A glass measuring scale runs along the side of a cast iron stage bed. This part carries it. Datum: the bed's side face, at mid-length, level with the machine's surface; x outward, y along, z up, in mm.
- Bed side, solid up to z 17: M5 threads at y 0, ±177, z 6; 5 mm dowels, 6 proud, at y ±120, z 9.
- Glass: 364 x 15 x 3, centred at y 0, z 42, outer face at x 17. It must lie flat and straight within micrometres. A 3 mm pin, 8 long, stops it at y 183.5, z 42.
- Six clamps, 4.5 thick, seated at x 15: M2.5 pairs 9 apart, centred at y −137, 40, 137, at z 30 and 54.
- A holder under the table passes at z 61, and the read head at x 20.5; its window, at z 37.5 to 46.5, reaches in to x 17.8.
- Don't touch the machine's surface.

No load but its own weight. Near 20 °C, dry; 200 a year.

Only straightness matters, since there is no load. A mild steel bar grows nearly as the iron bed does, mills easily and can be ground. I make it 374 x 59.5 x 15 mm, so it overlaps the glass and the pin. It starts 0.5 mm above the machine and ends 1 mm under the passing holder.

The glass lies in a groove 1 mm deep. I grind its floor and its lower edge, with an undercut in the corner for the wheel, and leave 0.5 mm free above. Before that I grind the carrier's back, and then the groove's floor parallel to it, because the screws pull the back against the bed's side and bend the bar by any error there. The bed's side must be ground too. The scale is thus set by two faces and the pin, with nothing to adjust.

The bed's side is low, so the screws sit near the bottom edge. Round counterbores would leave a web of 0.5 mm there, so I open them downward. They are 6 mm deep.

One dowel fits a hole and the other a slot along the length, so small errors in spacing don't matter.

The part in FreeCAD (millimetres):

```python
"""Scale carrier."""

import FreeCAD as App
import Part
from FreeCAD import Vector

PITCH = {2: 0.4, 2.5: 0.45, 3: 0.5, 4: 0.7, 5: 0.8, 6: 1, 8: 1.25}
CLEAR = {2: 2.2, 2.5: 2.9, 3: 3.4, 4: 4.5, 5: 5.5, 6: 6.6, 8: 9}
COUNTERBORE = {3: 6.5, 4: 8, 5: 10, 6: 11, 8: 15}
RUN_OUT = 3  # pitches of drilled hole under a blind thread
DOWEL_OVER = 0.004
DOWEL_SLIP, DOWEL_ROOM = 5.02, 7  # F7 hole of the piece that comes off, and its depth
DOWEL_SLOT = 1  # the second dowel stands in a slot that points to the first
DOWEL_PILOT, PILOT_RUN = 4.8, 1.5  # drilled before reaming, and so much deeper
UNDERCUT_W, UNDERCUT_H = 2.5, 0.5  # lets the wheel run out in the groove's lower corner
CARRIER_L, CARRIER_T, CARRIER_H, CARRIER_LIFT = 374, 15, 59.5, 0.5
CARRIER_SCREW_Y = (-177, 0, 177)
CARRIER_SCREW_Z = 6
CARRIER_SINK = 6
CARRIER_DOWEL_Y, CARRIER_DOWEL_Z = (-120, 120), 9
SCALE_L = 364
SCALE_H = 15
SCALE_Z = 42
SCALE_SINK = 1
SCALE_PLAY = 0.5
SCALE_EDGE_Z = SCALE_Z - SCALE_H / 2
PIN_D = 3
PIN_TIGHT = 2.99
PIN_PILOT = 2.8
PIN_IN = 6
PIN_Y = (SCALE_L + PIN_D + DOWEL_OVER) / 2
CLAMP_Y = (-137, 40, 137)
CLAMP_H = 9
CLAMP_PITCH = 9
CLAMP_THREAD = 5
CLAMP_HOLES = [(y + k * CLAMP_PITCH / 2, SCALE_Z + j * (SCALE_H + CLAMP_H) / 2) for y in CLAMP_Y for j in (-1, 1) for k in (-1, 1)]
SPARE_HOLES = [(i * 161, SCALE_Z + j * 14) for i in (-1, 1) for j in (-1, 1)]
RIGHT = Vector(1, 0, 0)
LEFT = Vector(-1, 0, 0)


def tap_drill(size):
    return round(size - PITCH[size], 2)


def drill_depth(size, thread):
    return thread + RUN_OUT * PITCH[size]


def holes(shape, points, way, d, depth, mouth=0):
    inward = way * -1
    shape = shape.cut([Part.makeCylinder(d / 2, depth, Vector(*p), inward) for p in points])
    if mouth:
        shape = shape.cut([Part.makeCone(d / 2 + mouth, d / 2, mouth, Vector(*p), inward) for p in points])
    return shape


def tapped(shape, points, way, size, thread):
    shape = holes(shape, points, way, size, thread)
    return holes(shape, points, way, tap_drill(size), drill_depth(size, thread))


def dowelled(shape, points, way, d, depth):
    shape = holes(shape, points, way, d, depth, 0.3)
    return holes(shape, points, way, DOWEL_PILOT, depth + PILOT_RUN)


def slot(a, b, width, depth):
    """Slot along x, with its round ends centred on a and b."""
    along = (b - a).normalize() * (width / 2)
    side = along.cross(Vector(1, 0, 0))
    wire = Part.Wire([
        Part.LineSegment(a + side, b + side).toShape(),
        Part.Arc(b + side, b + along, b - side).toShape(),
        Part.LineSegment(b - side, a - side).toShape(),
        Part.Arc(a - side, a - along, a + side).toShape(),
    ])
    return Part.Face(wire).extrude(Vector(depth, 0, 0))


carrier = Part.makeBox(CARRIER_T, CARRIER_L, CARRIER_H, Vector(0, -CARRIER_L / 2, CARRIER_LIFT))
for y in CARRIER_SCREW_Y:  # the counterbores are open downward
    carrier = carrier.cut(slot(Vector(CARRIER_T, y, -CARRIER_SCREW_Z), Vector(CARRIER_T, y, CARRIER_SCREW_Z), COUNTERBORE[5], -CARRIER_SINK))
carrier = holes(carrier, [(CARRIER_T, y, CARRIER_SCREW_Z) for y in CARRIER_SCREW_Y], RIGHT, CLEAR[5], CARRIER_T)
for sink, height in ((SCALE_SINK, SCALE_H + SCALE_PLAY), (SCALE_SINK + UNDERCUT_H, UNDERCUT_W)):
    carrier = carrier.cut(Part.makeBox(sink, CARRIER_L, height, Vector(CARRIER_T - sink, -CARRIER_L / 2, SCALE_EDGE_Z)))
carrier = holes(carrier, [(CARRIER_T - SCALE_SINK, PIN_Y, SCALE_Z)], RIGHT, PIN_TIGHT, PIN_IN, 0.3)
carrier = holes(carrier, [(CARRIER_T - SCALE_SINK, PIN_Y, SCALE_Z)], RIGHT, PIN_PILOT, PIN_IN + PILOT_RUN)
carrier = tapped(carrier, [(CARRIER_T, y, z) for y, z in CLAMP_HOLES + SPARE_HOLES], RIGHT, 2.5, CLAMP_THREAD)
carrier = dowelled(carrier, [(0, CARRIER_DOWEL_Y[0], CARRIER_DOWEL_Z)], LEFT, DOWEL_SLIP, DOWEL_ROOM)
carrier = carrier.cut(slot(
    Vector(0, CARRIER_DOWEL_Y[1] - DOWEL_SLOT / 2, CARRIER_DOWEL_Z),
    Vector(0, CARRIER_DOWEL_Y[1] + DOWEL_SLOT / 2, CARRIER_DOWEL_Z),
    DOWEL_SLIP,
    DOWEL_ROOM,
))

result = carrier.removeSplitter()
Part.show(result)
```
